- Sits on a servo motor's shaft, gives a grease seal its running surface and spaces the gear's hub from the shaft's shoulder.
- Datum: the shoulder at z = 0, with the shaft pointing to +z.
- Shaft Ø14; shoulder Ø17. The motor's fixed housing surrounds the shoulder, flush with it, with a hole of Ø17.06.
- Gear hub, Ø26: its face is at z = 8. An M5 screw clamps hub and spacer to the shoulder with up to 9.5 kN.
- Seal 20 × 35 × 7 mm, already in place: its lip runs at z = 5.8 and faces +z, the side from which this part is pushed in.
- Speed up to 6,000 rpm, with grease on the +z side.
- Two in each robot, 600 a year.

Bore, seal diameter and length follow from the neighbours: 14, 20 and 8 mm. The end at the motor is the real question. A square 20 mm end would rub on the fixed housing and could fold the seal's lip on the way in.

So the sleeve narrows to a 16.5 mm nose on a 25° cone. The nose bears only on the turning shoulder, inside the 17.06 mm hole, and the cone opens the lip gently. The cone is 3.75 mm long, so the lip runs 2 mm beyond it on the full diameter.

Inside its 0.4 mm bore chamfer, the nose keeps 42 mm² of face. At 9.5 kN that is 227 MPa, which hardened C45 carries. The sleeve is turned from bar, hardened, then ground on the bore and on the seal's track, because turning marks would pump grease and wear the lip.

The part in FreeCAD (millimetres):

```python
"""Shaft sleeve."""

import math
import FreeCAD as App
import Part
from FreeCAD import Vector

SEAL_D = 20
SLEEVE_L = 8
SLEEVE_EDGE = 0.4
SLEEVE_NOSE_D, SLEEVE_NOSE_ANGLE = 16.5, 25  # the lead-in that DIN 3760 asks for the seal's lip; the nose bears on the shaft's shoulder only
SERVO = {60: dict(shaft=14)}

d, hole = SEAL_D, SERVO[60]["shaft"]
nose = (SEAL_D - SLEEVE_NOSE_D) / 2 / math.tan(math.radians(SLEEVE_NOSE_ANGLE))

lead_in = Part.makeCone(SLEEVE_NOSE_D / 2, d / 2, nose)
body = Part.makeCylinder(d / 2, SLEEVE_L - SLEEVE_EDGE - nose, Vector(0, 0, nose))
edge = Part.makeCone(d / 2, d / 2 - SLEEVE_EDGE, SLEEVE_EDGE, Vector(0, 0, SLEEVE_L - SLEEVE_EDGE))
sleeve = lead_in.multiFuse([body, edge]).removeSplitter()

sleeve = sleeve.cut(Part.makeCylinder(hole / 2, SLEEVE_L + 2, Vector(0, 0, -1)))
sleeve = sleeve.cut(Part.makeCone(hole / 2 + SLEEVE_EDGE, hole / 2, SLEEVE_EDGE))

result = sleeve.removeSplitter()
Part.show(result)
```
